- Turning output of a robot's elbow joint: it carries the next limb.
- Datum: the joint's mouth is z = 0, z runs into the joint.
- Limb: a collar with bore Ø100 from z −13 to −1, tied by ten radial M5 screws at z −7, the first at 18°.
- Bearing inner ring: bore 60, front face at z 8.5, to be clamped from the front.
- Steel hub behind it: pilot bore Ø27, front face at z 8.7, eight M5 threads on Ø48.
- Shaft seal for Ø70, between z 4 and 8. The fixed cover round it has a Ø72 bore and starts at z 0.5.
- Cable tube: outside Ø15, bore 12, front end at z −3, bonded in.
- Torque up to 209 N m, in a brake stop; tilt about 30 N m from the weight of the limb and its load, and about 160 N m when the robot's base joint brakes with the arm stretched out.
- Dust must find no open hole past the seal.
- 400 a year.

The flange joins five round neighbours, so it is turned in 7075-T6, whose strength the screws' seats and threads need. It is anodised.

A Ø99.95 rim, 12 mm wide, fills the limb's collar. In a brake stop each radial screw carries 209 N m / (0.05 m × 10) = 418 N. The tilt of 160 N m adds up to 2 × 160 N m / (0.05 m × 10) = 640 N along the axis, so the worst screw carries √(418² + 640²) = 764 N. On an M5's 14.2 mm² that is 54 MPa of shear, which the screws bear easily. Their threads are blind and 12 mm deep, so none opens a way past the seal.

The Ø70 nose is the seal's land, and its end face presses on the bearing ring. The hub stands 0.2 mm back, so the eight screws clamp the ring and not the hub. Their heads are sunk 11.5 mm, which leaves 10 mm of metal beneath them. A 3 mm pilot centres the flange in the hub.

The tube's seat ends at a lip with a 12 mm bore, which sets the tube's depth and leaves its bore open. A pocket Ø34 and 8 mm deep lies in front.

CAD program (OpenSCAD, mm):

```openscad
// Output flange 25.

$fn = 96;

SEAM = 1;  // running gap between two links
PITCH = 0.8;
CLEAR = 5.5;
HEAD = 8.5;
PLAY = 0.05;
BOND = 0.06;
LEAD_IN = 0.4;

// Screw circles are [thread, circle, count].
spigot = 100;
band = 12;
radial = [5, 10];  // thread, count
output = [5, 48, 8];
pocket = 34;
pilot = 27;
nose = 70;
cap = 7;
tube = [15, 12];

// heights of the faces above the joint's mouth
z_face = -SEAM - band;
z_tube = z_face + 10;
z_cap = 0.5;
z_gear = z_cap + cap;
z_roller = z_gear + 1;

eps = 0.02;

function toward(p, q, c) = p + (q - p) / norm(q - p) * c;

// A turned profile of [diameter, z] as [radius, z]; a third size chamfers that corner.
function broken(profile) =
    let (points = [for (p = profile) [p[0] / 2, p[1]]], n = len(points))
    [for (k = [0 : n - 1])
        each len(profile[k]) > 2
            ? [for (q = [points[(k + n - 1) % n], points[(k + 1) % n]])
                toward(points[k], q, profile[k][2])]
            : [points[k]]];

module turn(profile) {
    rotate_extrude($fn = 288) polygon(broken(profile));
}

// A blind thread of diameter d, with the end of its pilot hole below it.
module tapped(d, pitch, depth) {
    translate([0, 0, -eps]) cylinder(d = d, h = depth + eps);
    translate([0, 0, -eps]) cylinder(d = d - pitch, h = depth + 3 * pitch + eps);
}

// A clearance hole right through, with its screw's head sunk.
module cleared(depth, sunk) {
    translate([0, 0, -eps]) cylinder(d = CLEAR, h = depth + 2 * eps);
    translate([0, 0, -eps]) cylinder(d = HEAD + 0.5, h = sunk + eps);
}

module output_flange_profile() {
    turn([
        [pocket, z_face, 1],
        [spigot - PLAY, z_face, 0.8],
        [spigot - PLAY, -SEAM, LEAD_IN],
        [nose, -SEAM],
        [nose, z_roller, 0.8],
        [pilot - PLAY, z_roller],
        [pilot - PLAY, z_roller + 3, LEAD_IN],
        [tube[0] + BOND, z_roller + 3, LEAD_IN],
        [tube[0] + BOND, z_tube],
        [tube[1], z_tube],
        [tube[1], z_face + 8, 1.2],
        [pocket, z_face + 8]
    ]);
}

// The flanges between the arm's two ends have no hole through their rims, which lie outside the seal.
module output_flange_holes() {
    length = z_roller - z_face;
    for (k = [0 : output[2] - 1])
        rotate([0, 0, 360 * k / output[2]])
            translate([output[1] / 2, 0, z_face])
                cleared(length, length - 2 * output[0]);
}

module output_flange_radials() {
    for (k = [0 : radial[1] - 1])
        rotate([0, 0, (180 + 360 * k) / radial[1]])
            translate([spigot / 2, 0, z_face + band / 2])
                rotate([0, -90, 0])
                    tapped(radial[0], PITCH, 2.5 * radial[0] - 0.5);
}

difference() {
    output_flange_profile();
    output_flange_holes();
    output_flange_radials();
}
```
